A piston 54 mm across runs in this tube, and oil at up to 350 bar on its rod side pulls a robot's arm upright. Cap and head screw onto the ends, and their inner floors lie 307 mm apart. Measured from its floor, each has a 64 mm bore, 10 mm deep with a lead-in, and then an M68 x 2 thread to 26 mm. At the head an O-ring of 59 x 3 mm and a back-up ring 1.4 mm wide must seal in that bore. The piston moves 231 mm and carries a polyurethane seal, which has to enter from an end without damage. The pull between cap and head is 52 kN; 600 tubes a year.

With 350 bar inside, the thin places at the ends decide. I start from drawn S355 tube, 72 mm outside and 53 mm inside, which leaves 0.5 mm a side to hone. Behind each thread the relief is 64.8 mm across and leaves 5.4 mm of wall: at the head, where the oil is, the hoop stress there is 35 x (32.4² + 27²) / (32.4² - 27²) = 194 N/mm², and the 52 kN pull adds 52 N/mm² lengthwise. The short pilot beyond the thread has only 4.9 mm of wall and sees 212, but none of the pull. The full wall sees 125.

Each end steps down in three: M68 x 2 thread, a 63.8 mm pilot that centres in the 64 mm bore, and a 59 mm nose 5.5 mm long that seats the O-ring and its back-up ring. The pilot leaves only 0.1 mm a side behind them, so the rings can't be squeezed out.

The bore is honed to 54 mm for the piston's seal, and opens by 1 mm on the radius over the last 3 mm, so the seal slides in. Both ends are alike; the tube fits either way round.

The model, in build123d:

```python
"""Cylinder tube. z runs along its axis toward the head: the cap's floor lies at z = 97, the head's at z = 404."""

from build123d import *

LEAD_IN = 1  # by which the bore opens at each end, on the radius
PLAY = 0.05  # the pilot has twice this on its radius
CYLINDER_BORE = 54
CYLINDER_TUBE = 72
TUBE_FROM, TUBE_TO, TUBE_THREAD, TUBE_NOSE = 97, 404, (68, 26), (59, 5.5)  # M68 x 2
TUBE_PILOT = (64, 10)  # the O-ring's bore, under the thread's core so that the ring passes the crests: across, deep
SEAL_LEAD = 3
RELIEF = (3.2, 4)  # of a thread: off its diameter, wide


def tube_profile():
    def end(z, way):
        nose, thread, outside, length = TUBE_NOSE[0] / 2, TUBE_THREAD[0] / 2, CYLINDER_TUBE / 2, TUBE_THREAD[1] + 4
        bore, pilot = CYLINDER_BORE / 2, TUBE_PILOT[0] / 2 - 2 * PLAY
        return [(bore, z + way * SEAL_LEAD), (bore + LEAD_IN, z), (nose - 0.5, z), (nose, z + way * 0.5), (nose, z + way * TUBE_NOSE[1]), (pilot, z + way * TUBE_NOSE[1]),
                (pilot, z + way * TUBE_PILOT[1]), (thread - 1.25, z + way * TUBE_PILOT[1]), (thread, z + way * (TUBE_PILOT[1] + 1.25)),
                (thread, z + way * (length - RELIEF[1])), (thread - RELIEF[0] / 2, z + way * (length - RELIEF[1])), (thread - RELIEF[0] / 2, z + way * length), (outside, z + way * length)]
    return end(TUBE_FROM, 1) + end(TUBE_TO, -1)[::-1]


profile = tube_profile()
plane = Plane.XY

with BuildPart() as part:
    with BuildSketch(Plane(plane.origin, x_dir=plane.x_dir, z_dir=-plane.y_dir)):
        with BuildLine():
            Polyline(*profile, close=True)
        make_face()
    revolve(axis=Axis(plane.origin, plane.z_dir))

result = part.part
```
